This part carries a display and its backlight on a circuit board, so that they can be tested before going into the case.

Datum: board centre seen from the front, z = 0 on its front face, millimetres.

- Backlight 88×56×2.2 with the LCD, 88×56×2.1, taped on it; both centred at (0, 21.9). The LCD's front must lie at z 8.1, where a soft cushion presses on it.
- Ribbon leaves the lower edge at x 0, leads at x −14.
- Board, 2 thick: holes Ø2.2 at (±42.5, 7.5), Ø3.2 at (±48, 8) for 2.9×9.5 thread-forming screws from behind; bare spots at (±43.3, 31). Elsewhere, solder joints need 2 clear.
- Room: x ±54, y −8 to 51.7, z up to 9.5.

The unit shakes with a diesel engine. Self-extinguishing; 5,000 a year.

An open tray on short feet suits injection moulding in PC-ABS V0: the mould opens in line with the pocket and needs no slides.

The pocket is 88.6 x 56.6 mm, 0.3 mm clear a side. Its floor is 1.3 mm thick and stands on 2.5 mm feet, which clear the solder joints and bring the LCD's front to 2.5 + 1.3 + 2.2 + 2.1 = 8.1 mm. The floor is open in the middle and leaves a 4.8 mm ledge for the backlight's tape. Walls of about 1.1 mm rise 0.4 mm past the glass and protect its edge. A 26 mm gap in the lower wall lets out ribbon and leads.

Two 1.8 mm pegs place the frame before it is screwed. They end 0.3 mm short of the board's far side. Beside them, bosses 8.5 mm long take the 7.5 mm of screw that passes the board. Two more feet carry the upper half.

CAD program (FreeCAD, mm):

```python
"""Display frame.

The origin is the pocket's centre on the floor's underside: (0, 21.9, 2.5) from the brief's datum.
Constants ending in _Z count from the back of the case's flange, 7.7 in front of the board.
"""

import math

import FreeCAD as App
import Part
from FreeCAD import Vector

BEZEL = 8
RIM_HEIGHT = 1.2
DRAFT = 0.6
FIELD = BEZEL - RIM_HEIGHT
SEAT_PLAY = 0.6
DISPLAY_Y = 24.4
BEVEL_DEPTH = 1
WINDOW_T, TAPE_T, SEAT_T = 2, 0.2, 1.8
CUSHION_GAP = 1.4
LCD_W, LCD_H, LCD_T, LCD_LEDGE, BACKLIGHT_T = 88, 51, 2.1, 5, 2.2
FRAME_H = 6
FRAME_WALL = 1.2
FRAME_FLOOR = 1.3
FRAME_LIP = 4.8
LEADS_X = -14
SEAT = FIELD - BEVEL_DEPTH - WINDOW_T - TAPE_T
LCD_Z = SEAT - SEAT_T - CUSHION_GAP - LCD_T
BACKLIGHT_Z = LCD_Z - BACKLIGHT_T
FRAME_Z = BACKLIGHT_Z - FRAME_FLOOR
LCD_Y = DISPLAY_Y - LCD_LEDGE / 2
BOARD_Z = -7.7
FRAME_SCREWS = [(side * 48, 8) for side in (-1, 1)]
FRAME_PEGS = [(side * 42.5, 7.5) for side in (-1, 1)]
FRAME_FOOT_Y = 31
PEG_D = 1.8
PEG_L = 1.7
BOSS_D = 6.2
PILOT_D = 2.3

UP, DOWN = Vector(0, 0, 1), Vector(0, 0, -1)


def inset(height):
    """Sideways run of a drafted wall over a height."""
    return height * math.tan(math.radians(DRAFT))


def rounded_rectangle(width, height, radius, z):
    """Wire of a rounded rectangle centred on the z axis."""
    x, y = width / 2, height / 2
    a, b = x - radius, y - radius
    k = radius * math.sqrt(0.5)
    return Part.Wire([
        Part.LineSegment(Vector(-a, -y, z), Vector(a, -y, z)).toShape(),
        Part.Arc(Vector(a, -y, z), Vector(a + k, -b - k, z), Vector(x, -b, z)).toShape(),
        Part.LineSegment(Vector(x, -b, z), Vector(x, b, z)).toShape(),
        Part.Arc(Vector(x, b, z), Vector(a + k, b + k, z), Vector(a, y, z)).toShape(),
        Part.LineSegment(Vector(a, y, z), Vector(-a, y, z)).toShape(),
        Part.Arc(Vector(-a, y, z), Vector(-a - k, b + k, z), Vector(-x, b, z)).toShape(),
        Part.LineSegment(Vector(-x, b, z), Vector(-x, -b, z)).toShape(),
        Part.Arc(Vector(-x, -b, z), Vector(-a - k, -b - k, z), Vector(-a, -y, z)).toShape(),
    ])


def slot(a, r, z):
    """Wire of a slot along x, with its end centres at -a and a."""
    return Part.Wire([
        Part.LineSegment(Vector(-a, -r, z), Vector(a, -r, z)).toShape(),
        Part.Arc(Vector(a, -r, z), Vector(a + r, 0, z), Vector(a, r, z)).toShape(),
        Part.LineSegment(Vector(a, r, z), Vector(-a, r, z)).toShape(),
        Part.Arc(Vector(-a, r, z), Vector(-a - r, 0, z), Vector(-a, -r, z)).toShape(),
    ])


def pocket_outline(d, z):
    """Wire of the pocket and its gap, grown by d."""
    x, y = w / 2 + d, h / 2 + d
    left, right = LEADS_X / 2 - (12 - LEADS_X) / 2 - d, LEADS_X / 2 + (12 - LEADS_X) / 2 + d
    out = y + 2 * FRAME_WALL
    points = [(-x, -y), (left, -y), (left, -out), (right, -out),
              (right, -y), (x, -y), (x, y), (-x, y), (-x, -y)]
    return Part.makePolygon([Vector(px, py, z) for px, py in points])


w, h = LCD_W + SEAT_PLAY, LCD_H + LCD_LEDGE + SEAT_PLAY
screws = [(x, y - LCD_Y) for x, y in FRAME_SCREWS]
screw_x, screw_y = screws[1]
run = inset(FRAME_H)

outer_w, outer_h = w + 2 * FRAME_WALL, h + 2 * FRAME_WALL
body = Part.makeLoft([
    rounded_rectangle(outer_w, outer_h, FRAME_WALL, 0),
    rounded_rectangle(outer_w - 2 * run, outer_h - 2 * run, FRAME_WALL - run, FRAME_H),
], True, True)
bosses = Part.makeLoft([
    slot(screw_x, BOSS_D / 2, 0),
    slot(screw_x, BOSS_D / 2 - run, FRAME_H),
], True, True).translated(Vector(0, screw_y, 0))

# the draft rounds the inner corners between bosses and walls
corner = Part.Face(Part.makePolygon([
    Vector(0, 0, 0), Vector(1, 0, 0), Vector(1, 0, FRAME_H), Vector(run, 0, FRAME_H), Vector(0, 0, 0),
])).revolve(Vector(0, 0, 0), UP, 90)
corners = []
for sx, sy, angle in [(-1, -1, 0), (1, -1, 90), (1, 1, 180), (-1, 1, 270)]:
    place = Vector(sx * outer_w / 2, screw_y + sy * BOSS_D / 2, 0)
    corners.append(corner.rotated(Vector(0, 0, 0), UP, angle).translated(place))
frame = body.fuse(bosses).removeSplitter()
frame = frame.multiFuse(corners).removeSplitter()

# feet lift it clear of the solder joints
foot_h = FRAME_Z - BOARD_Z
feet = [
    Part.makeCone(BOSS_D / 2, BOSS_D / 2 - inset(foot_h), foot_h, Vector(x, y, 0), DOWN)
    for x, y in screws
]
foot = Part.makeLoft([
    slot((5 - FRAME_WALL) / 2, FRAME_WALL / 2 - inset(foot_h), -foot_h),
    slot((5 - FRAME_WALL) / 2, FRAME_WALL / 2, 0),
], True, True).rotated(Vector(0, 0, 0), UP, 90)
for side in (-1, 1):
    feet.append(foot.translated(Vector(side * (w - 2) / 2, FRAME_FOOT_Y - LCD_Y, 0)))

# pegs place it on the board
peg_h = foot_h + PEG_L
peg = Part.makeCone(PEG_D / 2, PEG_D / 2 - inset(peg_h), peg_h, Vector(0, 0, 0), DOWN)
peg = peg.makeChamfer(0.3, [e for e in peg.Edges if e.CenterOfMass.z < -peg_h + 0.1])
pegs = [peg.translated(Vector(x, y - LCD_Y, 0)) for x, y in FRAME_PEGS]
frame = frame.multiFuse(feet + pegs).removeSplitter()

# pocket, with a gap for ribbon and leads
pocket = Part.makeLoft([
    pocket_outline(0, FRAME_FLOOR),
    pocket_outline(run, FRAME_FLOOR + FRAME_H),
], True, True)
frame = frame.cut(pocket)

window_w, window_h = w - 2 * FRAME_LIP, h - 2 * FRAME_LIP
window = Part.makeLoft([
    rounded_rectangle(window_w, window_h, 3, 0),
    rounded_rectangle(window_w + 2 * run, window_h + 2 * run, 3 + run, FRAME_H),
], True, True)
frame = frame.cut(window)
pilot_r = PILOT_D / 2 - 0.05
for x, y in screws:
    for direction in (UP, DOWN):
        frame = frame.cut(Part.makeCone(pilot_r, pilot_r + run, FRAME_H, Vector(x, y, 0), direction))

result = frame.removeSplitter()
Part.show(result)
```
